- Holds three slotted switches along the side of a slide, each adjustable and clamped where the user wants it.
- Datum: the base's flank, with distances counted outward from it, and the base's motor end x = 0. The base is 300 mm long.
- Fixing: two M2.5 threads in the flank at x = 50 and 250, 12.5 mm above the mounting face. The flank is flat from 2 to 19 mm above that face.
- Switches seat on the piece's outer face. Their slot is 7 mm beyond the seat and must lie 12.5 mm from the flank.
- Each switch is screwed to a tapped steel slide 26 x 5.5 x 2 mm, which an M3 set screw jams in place.
- Slides must pass the fixing points, and sit anywhere from x = 45 to 259.
- Load: switches and their leads only. 3,000 a year.

Stepless adjustment over most of the length asks for one constant section, so I extrude it in 6063, saw it to 300 mm and anodise it.

The height follows from the switch: 12.5 less 7 leaves 5.5 mm. The width is 8 mm, well inside the flat of the flank.

Inside, a channel 6 mm wide and 2.5 mm high takes the 5.5 x 2 mm slides with 0.5 mm play each way. Lips 1 mm thick hold them in, and the 4.2 mm opening passes M3 screws. A set screw pushing on the 2 mm floor jams the slide up against the lips.

The fixing screws would block the channel if their heads stood up. I make the countersinks 0.2 mm wider than the heads, so they lie 0.1 mm below the floor and the slides run over them. Above each, a 5.9 mm hole through the lips lets the head in. All corners of the section have a 0.4 mm radius for the extrusion die.

CAD program (FreeCAD, mm):

```python
"""Sensor rail. Along X; Z runs away from the base's flank."""

import FreeCAD as App
import Part
from FreeCAD import Vector

CLEAR = {2.5: 2.9, 3: 3.4, 4: 4.5, 5: 5.5}
SUNK_HEAD = {2.5: 5.6, 3: 6.72}  # ISO 10642
BASE_L = 300
RAIL_W = 8
RAIL_H = 5.5
RAIL_SLOT = 4.2
RAIL_WALL, RAIL_FLOOR, RAIL_LIP, RAIL_R = 1, 2, 1, 0.4
RAIL_SCREWS, RAIL_ACCESS = (50, 250), 5.9
RAIL_SUNK = 0.1


def rail_section():
    outer = RAIL_W / 2
    inner = outer - RAIL_WALL
    slot = RAIL_SLOT / 2
    right = [
        (outer, 0),
        (outer, RAIL_H),
        (slot, RAIL_H),
        (slot, RAIL_H - RAIL_LIP),
        (inner, RAIL_H - RAIL_LIP),
        (inner, RAIL_FLOOR),
    ]
    left = [(-y, z) for y, z in reversed(right)]
    points = [Vector(0, y, z) for y, z in right + left]
    return Part.Face(Part.makePolygon(points + points[:1]))


rail = rail_section().extrude(Vector(BASE_L, 0, 0))
rail = rail.makeFillet(RAIL_R, [e for e in rail.Edges if abs(e.Length - BASE_L) < 1e-6])

hole_r = CLEAR[2.5] / 2
sunk_r = SUNK_HEAD[2.5] / 2 + RAIL_SUNK
sunk_depth = sunk_r - hole_r  # 90 degree countersink
for x in RAIL_SCREWS:
    rail = rail.cut(Part.makeCylinder(RAIL_ACCESS / 2, RAIL_H, Vector(x, 0, RAIL_FLOOR)))
    rail = rail.cut(Part.makeCone(hole_r, sunk_r, sunk_depth, Vector(x, 0, RAIL_FLOOR - sunk_depth)))
    rail = rail.cut(Part.makeCylinder(hole_r, RAIL_H, Vector(x, 0, RAIL_FLOOR - RAIL_H)))

result = rail.removeSplitter()
Part.show(result)
```
